The nose of a cleaning robot is a cover that passes a touch to a sprung steel bar behind it and slides back 18 mm with it, between side skirts 620 mm apart. Positions are from the drive axle's middle at floor level: the bar's front face is 470 mm ahead, from 66 to 137 mm high and up to 124 mm at its middle, and screws come up through its top at 101 mm out, 430 ahead, and 176 mm out, 361 ahead. Two cameras with 72 × 32 mm bezels look out ahead and upward, their faces centred 159 mm to each side, 449 ahead and 134 mm up, turned 23 degrees outward. A lidar needs a clear view above 155 mm; the nose may reach 530 mm ahead and takes 250 N there, among water and knocks, on 1,000 robots a year.

Touches come at any angle and often low down, so the cover is one rounded hood that starts 55 mm above the floor, where it is widest. It is injection-moulded ABS, which takes knocks, with walls of about 3.5 mm. It is open below and behind, so the mould draws straight along its height.

At 615 mm wide it slides between the skirts, and its nose is 521 mm ahead. The top ends at 152 mm, under the lidar's view.

The wall alone would dent before the bar moved. Four upright ribs, which taper from 3.4 mm at the top to 1.8 mm at the foot, end within 1 mm of the bar's face. A 250 N push at the middle closes that gap and goes through the two inner ones at about 0.9 MPa. Four cored bosses stand on the bar's top for the screws.

Above 118 mm the front slopes back, which gives the cameras their upward view. Each has a flat seat inside and a window that measures 62 × 20 mm from above. The window is centred over the bezel, which laps the seat by at least 2 mm all round. One of 62 × 24 mm, set 3 mm further forward, would pass the bezel's lower edge by about 2 mm, which leaves an open slit and no seat along that side.

CAD program (CadQuery, mm):

```python
"""Bumper."""

import math
import cadquery as cq

THIN = 3
DRAFT = 1.5
BUMPER_BACK, BUMPER_TOP = 337, 152
BUMPER_ROWS = [(55, 309, 521), (62, 308, 520), (69, 302, 509), (118, 298, 503), (BUMPER_TOP, 272, 460)]  # z, half width, y of the nose
DROP_TURN, DROP_SEAT = 23, 4.3  # degrees, and how far each camera's seat lies under its place on the next line
DROP_PLACE = cq.Location((160, 452, 137), (0, 0, 1), -DROP_TURN)
DROP_SENSOR = DROP_PLACE * cq.Location((0, 0, 0), (1, 0, 0), -41) * cq.Location((0, 0, 0), (0, 1, 0), -2)
BAR_Y = 464
SIDES = (-1, 1)


def inset_of(length, draft):
    return length * math.tan(math.radians(draft))


def rounded(width, height, radius):
    return cq.Sketch().rect(width, height).vertices().fillet(radius)


def oval(a, b, fullness, angle):
    s, c = math.sin(math.radians(angle)), math.cos(math.radians(angle))
    r = (abs(s) ** fullness + abs(c) ** fullness) ** (-1 / fullness)
    return a * r * s, b * r * c


def bow(half):
    """A closed section: a curve through the points of its right half and their mirror images, and its chord."""
    points = [cq.Vector(-p.x, p.y, p.z) for p in half[:0:-1]] + half
    curve = cq.Edge.makeSpline(points, parameters=list(range(len(points))))
    return cq.Wire.assembleEdges([curve, cq.Edge.makeLine(points[-1], points[0])])


def boss(foot, top, d, pilot, depth):
    """A cored screw boss that hangs from top down to foot."""
    height = top - foot
    post = cq.Solid.makeCone(d / 2, d / 2 + inset_of(height, 0.6), height, cq.Vector(0, 0, foot))
    core = cq.Solid.makeCone(
        pilot / 2, pilot / 2 - inset_of(depth + 0.01, 0.3), depth + 0.01, cq.Vector(0, 0, foot - 0.01)
    )
    return cq.Workplane(obj=post).cut(cq.Workplane(obj=core))


BUMPER_BOSSES, BUMPER_BAR_TOP = [(s * x, y) for s in SIDES for x, y in ((101, 430), (176, 361))], 137
BUMPER_RIBS, BAR_T, BAR_FOOT = (-86, -30, 30, 86), 6, 66  # the ribs carry a knock to the bar


def body(inset):
    rows = []
    for (z, a, nose), drop in zip(BUMPER_ROWS, (0.3, 0.5, 0.5, 0.4, 1)):
        points = [oval(a - inset, nose - inset - BUMPER_BACK + 25, 2.15, 9 * k) for k in range(11)]
        rows.append(bow([cq.Vector(x, BUMPER_BACK - 25 + y, z - drop * inset) for x, y in points]))
    return cq.Workplane(obj=cq.Solid.makeLoft(rows, True))


# outer body
back_cut = (
    cq.Workplane("XY")
    .box(800, 80, 160, centered=False)
    .translate((-400, -80, -20))
    .rotate((0, 0, 0), (1, 0, 0), -0.7)
    .translate((0, BUMPER_BACK, BUMPER_ROWS[0][0]))
)
inset = inset_of(25 + 22, DRAFT)
window = (
    cq.Workplane(cq.Plane(DROP_PLACE))
    .placeSketch(
        rounded(62, 20, 8).moved(cq.Location((0, -3, 25))),
        rounded(62 - 2 * inset, 20 - 2 * inset, 8 - inset).moved(cq.Location((0, -3, -22))),
    )
    .loft(ruled=True)
)  # set back over the bezel, which laps the seat all round
outer = body(0).cut(back_cut).cut(window).cut(window.mirror("YZ"))

# room
seat = (
    cq.Workplane(cq.Plane(DROP_SENSOR))
    .placeSketch(
        rounded(74, 34, 10).moved(cq.Location((0, 0, -DROP_SEAT))),
        rounded(75, 35, 10.5).moved(cq.Location((0, -2.6, 3 - DROP_SEAT))),
    )
    .loft()
)  # flat seats
room = body(THIN + 0.5).cut(seat).cut(seat.mirror("YZ"))

screw_boss = boss(BUMPER_BAR_TOP, BUMPER_TOP, 8.4, 2.8, 11.2)
for x, y in BUMPER_BOSSES:
    room = room.cut(screw_boss.translate((x, y, 0)))

back = BAR_Y + BAR_T
rib_height = BUMPER_TOP - 2 - BAR_FOOT
rib_inset = inset_of(rib_height, 0.55)
for x in BUMPER_RIBS:
    rib = (
        cq.Workplane("XY", origin=(x, (back + 540) / 2, BUMPER_TOP - 2))
        .rect(3.4, 540 - back)
        .workplane(offset=-rib_height)
        .rect(3.4 - 2 * rib_inset, 540 - back - 2 * rib_inset)
        .loft(ruled=True)
    )
    room = room.cut(rib)

# the outer body less its room, as far as its parting
parting = BUMPER_ROWS[0][0] + 0.5
side = cq.Workplane("XY").box(800, 400, 300 - parting, centered=False).translate((-400, 200, parting))

result = outer.cut(room, clean=False).intersect(side, clean=False)
```
